The gantry's bridge is two parallel box beams, 180 mm wide and 340 mm tall, with 20 mm corner radii and 560 mm between their facing sides. At each end both stand on one foot plate, 180 mm wide along the beams. Something must join the beams there and keep them upright and parallel.

Each beam carries up to 21 kN from the carriage, when the lift's brake stops the loaded ram, and its rail lies 15 mm outside the beam's centre line, so it tends to roll outward. The part stands on the foot plate's centre line. Four M20 bolts go down through the foot plate in the same gap, 150 mm either side of its middle and 55 mm to either side of that centre line; a socket must still reach them. Dusty hall, painted steelwork. Two per machine, forty a year.

The roll is small: 21 kN at 15 mm is 0.32 kN m per beam. What matters is that the joint is deep, so that the beams can't lean.

A plain rectangle does it: 560 mm long, to fill the gap, and 320 mm tall. It stands on the foot plate and stops where the beams' upper corners begin to round, so each end has a flat side to be welded to for nearly its whole height. Over that height the roll is a push of only about 1 kN.

It is plasma cut from 19.05 mm S235 plate, far more than this load asks. Being only 9.5 mm to each side of the centre line, it leaves 45 mm to the bolts' axes, enough for a socket. There are no holes or bends, and it is painted with the bridge.

The model, in CadQuery:

```python
"""Tie plate, drawn lying flat: X runs along its length, Y up its height as it stands. The origin is the middle of one face."""

import cadquery as cq

T19 = 19.05
BEAM_W = 180
BEAM_H = 340
BEAM_R = 20
BEAM_Y = 370
TIE_L, TIE_H = 2 * BEAM_Y - BEAM_W, BEAM_H - BEAM_R

result = cq.Workplane("XY").box(TIE_L, TIE_H, T19, centered=(True, True, False))
```
